Outdoor drone motors need a cap that throws rain and dust clear of the gap between rotor and stator, but lets cooling air out. It spins with the rotor, at up to 2,500 rpm.

Datum: the four mounting posts' faces, z = 0, on the shaft's axis.
- Posts: M3 threads at x = ±21, y = ±40.
- Two blade seats, 34 mm across, stand through at x = ±36, up to z = 5.
- The hub, 24 mm across, rises to z = 1, and the shaft's head, 18 mm across, to z = 3.
- Blade roots pass above z = 6.
- The rotor's ring is 110 mm across, with its top at z = −3. Air leaves through holes in the rotor's web, 5 mm below the datum.
- Half of the motors hang upside down; the same part must serve, and must drain.
- 160,000 a year.

At 160,000 a year this is a moulding, and glass-filled nylon keeps its shape over a warm motor. The load is small: at 2,500 rpm the rim moves at 17 m/s, which stresses it by less than 1 MPa.

The cap is a 2 mm disc, 130 mm across, that lies on the posts and stays 4 mm below the blade roots. From a radius of 54 mm it slopes down to a lip at z = −6. The lip stands 8 mm clear of the ring all round. Water leaves the edge there. The cooling air passes about 2.6 mm above the ring and leaves inside the lip.

Two 34.5 mm holes pass the blade seats. A 28 mm hole clears the hub by 2 mm; when the motor hangs upside down and the cap becomes a dish, water drains through it. The M3 screws are countersunk, so no heads stand up under the blades.

CAD program (build123d, mm):

```python
"""Motor cover. The posts' faces, z = 0 in the brief, lie at z = 120 here."""

from math import radians, tan
from build123d import *

CLEAR = {3: 3.4, 4: 4.5, 5: 5.5, 6: 6.6}
COVER_Z, COVER_D, COVER_T = 120, 130, 2
COVER_SCREWS = [(x, y) for x in (-21, 21) for y in (-40, 40)]
BLADE_X = 36
BLADE_WASHER_D = 34
CUT = Mode.SUBTRACT


def pins(points, d, z0, z1, draft=0, on=Plane.XY):
    """Round pins, d across at z0 and narrowing toward z1."""
    height = abs(z1 - z0)
    planes = [Plane(on.from_local_coords((x, y, z0)), x_dir=on.x_dir, z_dir=on.z_dir * (z1 - z0)) for x, y in points]
    if draft:
        return [Solid.make_cone(d / 2, d / 2 - height * tan(radians(draft)), height, p) for p in planes]
    return [Solid.make_cylinder(d / 2, height, p) for p in planes]


def holes(points, d, z0, z1, draft=0, on=Plane.XY):
    add(pins(points, d, z0, z1, draft, on), mode=CUT)


def spun(profile, on=Plane.XY):
    """A profile of (radius, z) points, revolved."""
    section = Face(Wire.make_polygon([on.from_local_coords((r, 0, z)) for r, z in profile]))
    return Solid.revolve(section, 360, Axis(on.origin, on.z_dir))


def turned(profile, on=Plane.XY, mode=Mode.ADD):
    add(spun(profile, on), mode=mode)


BLADE_BOLTS = [(-BLADE_X, 0), (BLADE_X, 0)]

top, r = COVER_Z + COVER_T, COVER_D / 2
with BuildPart() as cover:
    turned([(14, COVER_Z), (54, COVER_Z), (r - 2, COVER_Z - 4.5), (r - 1.9, COVER_Z - 6), (r, COVER_Z - 6), (r - 0.1, COVER_Z - 3.3), (54.5, top), (14, top)])
    holes(BLADE_BOLTS, BLADE_WASHER_D + 0.5, COVER_Z, top)
    holes(COVER_SCREWS, CLEAR[3], COVER_Z, top)
    holes(COVER_SCREWS, 6.72, top, top - 1.8, 45)  # ISO 10642 M3

result = cover.part
```
